Job: the output gear of a robot arm's twist drive. It turns a spindle, clamps that spindle's bearing and carries the pin that ends the travel.

Datum: the top of the bearing's inner ring, which is 26 mm across. The spindle's 20 mm end stands 1.3 mm above it. That end has three M3 threads on a 13 mm circle and a 3 mm dowel 6.5 mm from the axis, opposite one of them; the dowel stands 5 mm above the spindle's end.

The fixed block round the bearing reaches 2 mm above the datum, with a 27 mm hole. It has an arc slot of 15 mm radius for a 3 mm spring pin. At mid-travel the slot's middle is in line with the dowel, on the same side of the axis. Posts stand 25 mm from the axis.

The pinion has 18 teeth, module 0.7, 20 degrees. Its axis is 27.3 mm away, and its teeth end 8 mm above the datum.

Torque peaks at 5.5 N m, both ways. We use twenty a year.

With 18 teeth on the pinion, 27.3 mm between axes asks for 60 here. The tip circle is 43.4 mm, which passes the posts by 3.3 mm.

The gear has two levels. A 25 mm hub goes down through the block's 27 mm hole and presses on the bearing's inner ring. It is 3 mm high, so the toothed disc turns 1 mm above the block. The disc is 5 mm thick and ends level with the pinion.

A recess 20.04 mm across and 1.5 mm deep centres the gear on the spindle. The spindle stands only 1.3 mm into it, so the three M3 screws clamp the bearing and not the spindle's end. The dowel takes the torque if the screws slip: 5.5/0.0065 = 846 N, or 120 MPa of shear in 3 mm.

The stop pin is pressed into the disc at 15 mm radius, outside the hub. The steel is 16MnCr5, turned, drilled, hobbed and case-hardened. The recess is ground afterwards, since hardening distorts it.

CAD program (build123d, mm):

```python
"""Twist gear."""

import math
from build123d import *

CLEAR = {3: 3.4, 4: 4.5, 5: 5.5, 6: 6.6, 8: 9.0}  # ISO 273 medium
CROSSED = (20, 36, 8, 26)
MODULE = 0.7
GEAR_TEETH = 60
BACKLASH = 0.05
GEAR_T, GEAR_HUB, GEAR_PILOT, GEAR_BORE, GEAR_BOLTS = 5, 3, 1.5, CROSSED[0] + 0.04, 13
DOWEL_D = 3
STOP_PIN = (3, 8)
STOP_R = 15


def ring_of(circle, count=4, start=45):
    return [Pos(circle / 2 * math.cos(a), circle / 2 * math.sin(a)) for a in (math.radians(start + k * 360 / count) for k in range(count))]


DOWN = (Align.CENTER, Align.CENTER, Align.MAX)


def bore(d, depth):
    """A flat-ended hole down from each current location."""
    Cylinder(d / 2, depth, align=DOWN, mode=Mode.SUBTRACT)


def turned(profile):
    """Revolves (r, z) corners about z; a third number is the radius of the arc that leads to that corner."""
    with BuildSketch(Plane.XZ) as half:
        with BuildLine():
            for a, b in zip(profile, [*profile[1:], profile[0]]):
                RadiusArc(a[:2], b[:2], b[2]) if len(b) > 2 else Line(a[:2], b[:2])
        make_face()
    revolve(half.sketch, Axis.Z)


def involute(teeth):
    """A 20 degree spur gear's outline, with a gap on +x."""
    pitch_r, pressure = MODULE * teeth / 2, math.radians(20)
    base, root, tip = pitch_r * math.cos(pressure), pitch_r - 1.25 * MODULE, pitch_r + MODULE
    roll = lambda r: math.tan(t := math.acos(min(base / r, 1))) - t
    half = lambda r: (math.pi * MODULE / 2 - BACKLASH) / (2 * pitch_r) + roll(pitch_r) - roll(r)
    spot = lambda r, k, side: (r * math.cos(a := 2 * math.pi * (k + 0.5) / teeth + side * half(r)), r * math.sin(a))
    edges = []
    for k in range(teeth):
        edges += [Edge.make_three_point_arc(*(spot(r, k, side) for r in (root, pitch_r, tip))) for side in (-1, 1)]
        edges += [Edge.make_line(spot(tip, k, -1), spot(tip, k, 1)), Edge.make_line(spot(root, k, 1), spot(root, k + 1, -1))]
    return Face(Wire(edges))


GEAR_SCREWS, GEAR_DOWEL, GEAR_STOP = ring_of(GEAR_BOLTS, 3, 0), Pos(-GEAR_BOLTS / 2, 0), Pos(-STOP_R, 0)


def gear_profile():
    tip, hub, pilot = MODULE * (GEAR_TEETH + 2) / 2, CROSSED[3] / 2 - 0.5, GEAR_BORE / 2
    return [(pilot, 0), (hub, 0), (hub, GEAR_HUB - 0.8), (hub + 0.8, GEAR_HUB, 0.8), (tip, GEAR_HUB), (tip, GEAR_HUB + GEAR_T), (3, GEAR_HUB + GEAR_T), (3, GEAR_PILOT), (pilot, GEAR_PILOT)]


with BuildPart() as gear:
    turned(gear_profile())
    extrude(involute(GEAR_TEETH), amount=GEAR_HUB + GEAR_T, dir=(0, 0, 1), mode=Mode.INTERSECT)
    with Locations(*[Pos(0, 0, GEAR_HUB + GEAR_T) * p for p in GEAR_SCREWS]):
        bore(CLEAR[3], GEAR_HUB + GEAR_T)
    with Locations(Pos(0, 0, GEAR_HUB + GEAR_T) * GEAR_DOWEL):
        bore(DOWEL_D + 0.1, GEAR_HUB + GEAR_T)
    with Locations(Pos(0, 0, GEAR_HUB + GEAR_T) * GEAR_STOP):
        bore(STOP_PIN[0], GEAR_T)

result = gear.part
```
